A robot finger's drive sits between pairs of parallel plates. Small spacers keep each pair at its distance and in line, so that the bearings in the plates stay coaxial.

- Gap between the plates: 11.7 mm, the same for both kinds of pair.
- One pair has blind holes, 2 mm in diameter and 2.3 mm deep. The other has 2 mm holes right through plates 2 mm thick, with parts moving close behind them. At one of the two holes in each of these plates, a relief on the far side leaves only 1.85 mm.
- One spacer should serve both pairs.
- A pulley's rim turns 2.05 mm from the spacer's centre line.
- A push on the fingertip loads the plates with 10 N along the spacer.
- It is fitted once and never taken out.
- 1,000 a year.

A turned pin with a shoulder at each end does the whole job. The length between the shoulders sets the gap of 11.7 mm, and the spigots keep the plates in line.

The body is 3.5 mm in diameter. That gives each shoulder a face 0.75 mm wide and leaves about 0.3 mm to the turning pulley. The spigots are 1.8 mm long, short enough for the blind holes and for the 2 mm plates, where they end 0.2 mm below the far side, or 0.05 mm where the plate is relieved to 1.85 mm. So one piece fits both pairs.

The spigots measure 1.98 mm and are bonded with retaining compound, which needs no thread and no screw head. A 0.3 mm chamfer leads them in. With 10 N over a 2 mm spigot the stress is about 3 MPa, so strength decides nothing. I choose 7075 aluminium because it is light and turns cleanly at this size.

The model, in CadQuery:

```python
"""Frame spacer."""

import cadquery as cq

LEAD_IN = 0.3
BOND = 0.02  # play of a reamed or turned fit that takes retaining compound
FRAME_GAP = 5.85  # from the middle to each frame
SPACER_D, SPACER_SPIGOT = 3.5, (2, 1.8)

d, length = SPACER_SPIGOT
spigots = (
    cq.Workplane("XY", origin=(0, 0, -length))
    .circle((d - BOND) / 2)
    .extrude(2 * FRAME_GAP + 2 * length)
    .edges("%CIRCLE")
    .chamfer(LEAD_IN)
)
body = cq.Workplane("XY").circle(SPACER_D / 2).extrude(2 * FRAME_GAP)

result = spigots.union(body)
```
